In this robot's foot a drive sits where the toes would be. Design the cap over it.

All positions are from the ankle's centre, x sideways, y back, z up. The drive's case is 50 mm square with 4 mm chamfers, centred on the y axis, and its front end is at y = -72. The foot, your part included, rolls 25 degrees either way round it. A post 7 mm thick and 35 mm wide stands before the case, to y = -79.5. The foot plate's top is at z = -35, with free 3.4 mm holes at x = ±22.5, y = -77. The sole's rim is at z = -31. The rear part of the shoe begins 0.3 mm behind a line through (y, z) = (-52, -45), (-58, -22), (-58, 2) and (-44, 18). The foot also pitches up by as much as 45 degrees, where its roll is held to 3. The front of the shin, up to 58 mm wide, then leans over the toe along a line through (y, z) = (-37.5, 26.2) and (-54.4, 37.5).

This is what hits kerbs first. It must come off from below, for repairs. 200 a year, painted.

How tall the toe gets follows from the roll. The case's corners lie 32.7 mm from the axis, and at 25 degrees one of them stands 31.5 mm up. I put the cap's top at z = 35; with a 1.8 mm wall its ceiling is at 33.2, which leaves 1.7 mm. At the sides it is 37 mm from the middle, outside the corners' full circle.

The shin limits the toe from above, so the cap's rear edge slopes forward as it rises, to y = -54 at the top. At 45 degrees of pitch the shin passes 2.2 mm above that upper edge, and 3 degrees of roll lifts the edge's corner, 15 mm from the middle, by 0.7 mm. That leaves 1.5 mm upright, or about 1.2 mm square to the leaning shin. With the upper edge 2.3 mm further back, the shin would pass only 0.7 mm above it, and the roll would make the two touch.

The front is blunt and nearly square in plan, and ends at y = -86, so the post keeps a few millimetres behind the wall.

Two 7 mm bosses stand on the foot plate, with 2.3 mm pilot holes, 11 mm deep, for thread-forming screws from below. The front wall takes the knocks, so a block 8 mm wide ties each boss straight to it. PA12 is tough enough for kerbs, and sintering forms the deep, closed toe without a mould.

The part in CadQuery (millimetres):

```python
"""Toe cap. The tall toe, over the ankle roll module."""

import math
import cadquery as cq


def polar(r, angle):
    return r * math.cos(math.radians(angle)), r * math.sin(math.radians(angle))


TAPPING_PILOT = 2.3
BOSS_D = 7.5
BOSS_L = 11
FOOT_Z = -35
SHOE_SCREWS = [(-22.5, -77), (22.5, -77)]
WALL = 1.8
SHOE = ((-42, 30, -76, 64, 6, 2.6), (-37, 34, -85, 72, 7, 2.6), (-28, 36, -86, 74, 8, 2.6), (-10, 37, -86, 72, 8, 2.6), (8, 37, -85, 64, 8, 2.6), (24, 32, -85, 50, 8, 2.6),
        (32, 24, -84, 40, 8, 2.6), (35, 15, -80, 34, 8, 2.6))
WELT_Z = -31
TOE_LINE = ((-52, -45), (-58, -22), (-58, 2), (-44, 18), (-57, 40))  # where the toe cap ends, seen from the side; its top stays clear of the leaning shin


def even(rows, count):
    """Rows at even steps, on curves through the given ones that never overshoot them."""
    steps = [math.hypot(b[0] - a[0], max(abs(v - u) for u, v in zip(a[1:4], b[1:4]))) for a, b in zip(rows, rows[1:])]
    rates = [[(v - u) / h for u, v in zip(a, b)] for a, b, h in zip(rows, rows[1:], steps)]
    slopes = [rates[0], *([2 * p * q / (p + q) if p * q > 0 else 0 for p, q in zip(a, b)] for a, b in zip(rates, rates[1:])), rates[-1]]
    for i in range(count):
        s, k = i * sum(steps) / (count - 1), 0
        while k < len(steps) - 1 and s > steps[k]:
            s, k = s - steps[k], k + 1
        t, h = s / steps[k], steps[k]
        yield [(1 + 2 * t) * (1 - t) ** 2 * a + t * (1 - t) ** 2 * h * p + t * t * (3 - 2 * t) * b + t * t * (t - 1) * h * q
               for a, b, p, q in zip(rows[k], rows[k + 1], slopes[k], slopes[k + 1])]


def section(z, half, front, back, n_front, n_back, count=32):
    """A closed outline at z; n is 2 for an ellipse and 8 for nearly square."""
    points = []
    for k in range(count):
        c, s = polar(1, (k + 0.5) * 360 / count + 90)
        n = n_back if s > 0 else n_front
        r = (abs(c) ** n + abs(s) ** n) ** (-1 / n)
        points.append(cq.Vector(half * r * c, (front + back) / 2 + (back - front) / 2 * r * s, z))
    return cq.Wire.assembleEdges([cq.Edge.makeSpline(points, periodic=True, parameters=list(range(count + 1)))])


def skin(rows, wall=0, ends=(0, 0)):
    """The smooth solid through rows, or with wall the room inside it; ends shifts its bottom and top inward."""
    inner = []
    for k, (z, half, front, back, *n) in enumerate(rows):
        a, b = rows[max(k - 1, 0)], rows[min(k + 1, len(rows) - 1)]
        dx, df, db = (wall * min(math.hypot(1, (b[i] - a[i]) / (b[0] - a[0])), 3) for i in (1, 2, 3))
        lift = ends[0] * (k == 0) - ends[1] * (k == len(rows) - 1)
        if abs(lift) >= abs(wall):
            dx = df = db = wall
        inner.append((z + lift, half - dx, front + df, back - db, *n))
    return cq.Workplane(obj=cq.Solid.makeLoft([section(*row) for row in even(inner, 2 * len(rows))]))


shoe_shell = skin(SHOE).cut(skin(SHOE, WALL, (-1, WALL)))
below_welt = cq.Workplane("XY", origin=(0, -50, -50)).box(100, 100, WELT_Z + 50, centered=(True, True, False))

# Bosses and ribs, the ribs trimmed to end inside the wall of the skin
screw_y = SHOE_SCREWS[0][1]
ribs = (
    cq.Workplane("XY", origin=(0, 0, WELT_Z))
    .pushPoints([(x, (y - 100) / 2) for x, y in SHOE_SCREWS])
    .rect(8, screw_y + 100)
    .extrude(FOOT_Z + BOSS_L - WELT_Z)
    .intersect(skin(SHOE, WALL / 2, (WALL / 2, WALL / 2)))
)
screws = cq.Workplane("XY", origin=(0, 0, FOOT_Z)).pushPoints(SHOE_SCREWS)
bosses = screws.circle((BOSS_D - 0.5) / 2).extrude(BOSS_L)
pilot_holes = (
    cq.Workplane("XY", origin=(0, 0, FOOT_Z))
    .pushPoints(SHOE_SCREWS)
    .circle(TAPPING_PILOT / 2)
    .extrude(BOSS_L)
)

cap = (
    cq.Workplane("YZ")
    .polyline([(-100, 40), (-100, -45), *TOE_LINE])
    .close()
    .extrude(50, both=True)
    .intersect(shoe_shell)
    .cut(below_welt)
    .union(ribs)
    .union(bosses)
    .cut(pilot_holes)
)

result = cap
```
